- Backbone of a small push-along toy lorry; a child of three grips its cab to push.
- Datum: nose, floor and centre plane.
- Two axles, 33 and 218 mm back and 21.5 mm up. Each turns in two plastic bushes pressed in from the sides: body 8 mm diameter, 7 mm long; flange 12 × 1 mm.
- Wheel inner faces lie 11 mm from the centre plane, with 1 mm of play outside each flange.
- A 52 mm wide bed is fixed on top, underside 52.5 mm up, from 80.5 to 260 mm back.
- Three 6.9 mm pegs come down through it at 113.5, 169 and 224.5 mm, 12 mm into this part.
- A headboard is fixed to the cab's rear at 75 mm. Its slot over the body is 18.6 mm wide and ends 58 mm up.
- Load: 200 N on the bed; 67 N across a peg's tip; 0.9 m drops.
- Height limit 120 mm. Wiped damp. 5,000 a year.

The wheels, play and flanges leave exactly 18 mm between the flange seats, so the body is one slab of 18 mm MDF on edge, routed to outline, sealed and painted, with glue faces masked. MDF has no grain to split along round the axles.

The beam runs from 24 to 52.5 mm above the floor. That is too high to enclose the axles, so a lobe of 11 mm radius swells round each one and leaves 7 mm of MDF about the 7.9 mm bush seat. The seats are 0.1 mm under the bush for the press fit.

The peg holes are 7 mm in diameter and 13 mm deep, which gives 1 mm for spare glue and leaves 5.5 mm of wall each side. A sideways pull on a peg may split the MDF there, so this needs a test. The holes are drilled once the bed is on, so that they line up.

The cab rises to 100 mm and has a 28 mm window. Its inside corner with the beam has a 4.5 mm radius for the cutter. That ends 57 mm up, inside the headboard's slot. Edges are rounded to 2 mm for the hand.

CAD program (OpenSCAD, mm):

```openscad
/* Chassis. Lies on its far side: x from the nose, y up from the floor. */

$fn = 96;
eps = 0.01;

PRESS = 0.1;  // a hole in wood is this much under what is pressed into it
WHEEL_D = 43;
AXLE_X = [33, 218];
AXLE_Z = WHEEL_D / 2;
BUSH_D = 8;
CHASSIS_L = 247;
CHASSIS_T = 18;
CHASSIS_EDGE_R = 2;
SILL_Z = 24;
BEAM_Z = 52.5;
BONNET_Z = 64;
ROOF_Z = 100;
BONNET_L = 24;
CAB_BACK_X = 75;
BONNET_SLOPE = 4;  // degrees
SCREEN_RAKE = 9;
NOSE_R = 7;
ROOF_R = 9;
INSIDE_R = 4.5;
CAB_BACK_R = 4;
WINDOW_D = 28;
WINDOW_X = 50;
WINDOW_Z = 79;
LOBE_R = 11;  // round each axle bore
PEG_FIRST_X = 113.5;
PEG_PITCH = 55.5;
PEG_IN_BEAM = 12;  // the pegs also dowel the bed to the beam
PEG_ROOM = 1;      // room for glue under each
PEG_SOCKET_D = 7;
PEG_X = [for (i = [0:2]) PEG_FIRST_X + i * PEG_PITCH];
BEAM_HOLE_DEPTH = PEG_IN_BEAM + PEG_ROOM;
BUSH_SEAT_D = BUSH_D - PRESS;

nose = [0, BONNET_Z - BONNET_L * tan(BONNET_SLOPE)];
brow = [BONNET_L + (ROOF_Z - BONNET_Z) * tan(SCREEN_RAKE), ROOF_Z];
corners = [
    [[0, SILL_Z], NOSE_R],
    [[CHASSIS_L, SILL_Z], 0],
    [[CHASSIS_L, BEAM_Z], 0],
    [[CAB_BACK_X, BEAM_Z], INSIDE_R],
    [[CAB_BACK_X, ROOF_Z], CAB_BACK_R],
    [brow, ROOF_R],
    [[BONNET_L, BONNET_Z], INSIDE_R],
    [nose, NOSE_R]
];

// The outline is a list of [point, inward direction], counterclockwise.
function dir(a) = [cos(a), sin(a)];
function heading(v) = atan2(v[1], v[0]);

// Arc between two outward normals; r is negative for an inside corner.
function arc(c, r, a0, a1, skip = 0) =
    let (n = ceil(abs(a1 - a0) * $fn / 360))
    [for (i = [skip:n - skip])
        let (a = a0 + (a1 - a0) * i / n)
        [c + r * dir(a), -dir(a)]];

function corner(i) =
    let (
        n = len(corners),
        p = corners[i][0],
        h0 = heading(p - corners[(i + n - 1) % n][0]),
        h1 = heading(corners[(i + 1) % n][0] - p),
        turn = (h1 - h0 + 540) % 360 - 180,
        a = h0 - 90,
        mitre = -(dir(a) + dir(a + turn)) / (1 + cos(turn)),
        r = sign(turn) * corners[i][1]
    )
    r == 0 ? [[p, mitre]] : arc(p + r * mitre, r, a, a + turn);

// A lobe round an axle, blended into the sill on both sides
blend_a = asin((AXLE_Z - SILL_Z + INSIDE_R) / (LOBE_R + INSIDE_R));
blend_x = (LOBE_R + INSIDE_R) * cos(blend_a);

function lobe(x) = concat(
    arc([x - blend_x, SILL_Z - INSIDE_R], -INSIDE_R, -90, blend_a - 180),
    arc([x, AXLE_Z], LOBE_R, blend_a - 180, -blend_a, skip = 1),
    arc([x + blend_x, SILL_Z - INSIDE_R], -INSIDE_R, -blend_a, -90)
);

side = concat(
    corner(0),
    [for (x = AXLE_X) each lobe(x)],
    [for (i = [1:len(corners) - 1]) each corner(i)]
);

// Rounded edge as [inset, height], from the lower face to the upper one
edge_steps = $fn / 12;
edge = [for (i = [0:edge_steps])
    let (a = 90 * i / edge_steps)
    CHASSIS_EDGE_R * [1 - sin(a), 1 - cos(a)]];
edges = concat(
    edge,
    [for (i = [edge_steps:-1:0]) [edge[i][0], CHASSIS_T - edge[i][1]]]
);

module body() {
    n = len(side);
    m = len(edges);
    polyhedron(
        points = [for (e = edges, s = side)
            let (p = s[0] + e[0] * s[1])
            [p[0], p[1], e[1]]],
        faces = concat(
            [[for (i = [0:n - 1]) i]],
            [for (j = [0:m - 2], i = [0:n - 1])
                let (k = (i + 1) % n)
                each [
                    [j * n + i, (j + 1) * n + i, (j + 1) * n + k],
                    [j * n + i, (j + 1) * n + k, j * n + k]
                ]],
            [[for (i = [n - 1:-1:0]) (m - 1) * n + i]]
        ),
        convexity = 10
    );
}

module window() {
    rim_r = WINDOW_D / 2 + CHASSIS_EDGE_R;
    translate([WINDOW_X, WINDOW_Z, 0])
        rotate_extrude()
            polygon(concat(
                [[0, -eps], [rim_r, -eps]],
                [for (e = edges) [WINDOW_D / 2 + e[0], e[1]]],
                [[rim_r, CHASSIS_T + eps], [0, CHASSIS_T + eps]]
            ));
}

module peg_sockets() {
    for (x = PEG_X)
        translate([x, BEAM_Z - BEAM_HOLE_DEPTH, CHASSIS_T / 2])
            rotate([-90, 0, 0])
                cylinder(d = PEG_SOCKET_D, h = BEAM_HOLE_DEPTH + eps);
}

module chassis() {
    difference() {
        body();
        window();
        for (x = AXLE_X)
            translate([x, AXLE_Z, -eps])
                cylinder(d = BUSH_SEAT_D, h = CHASSIS_T + 2 * eps);
        peg_sockets();
    }
}

chassis();
```
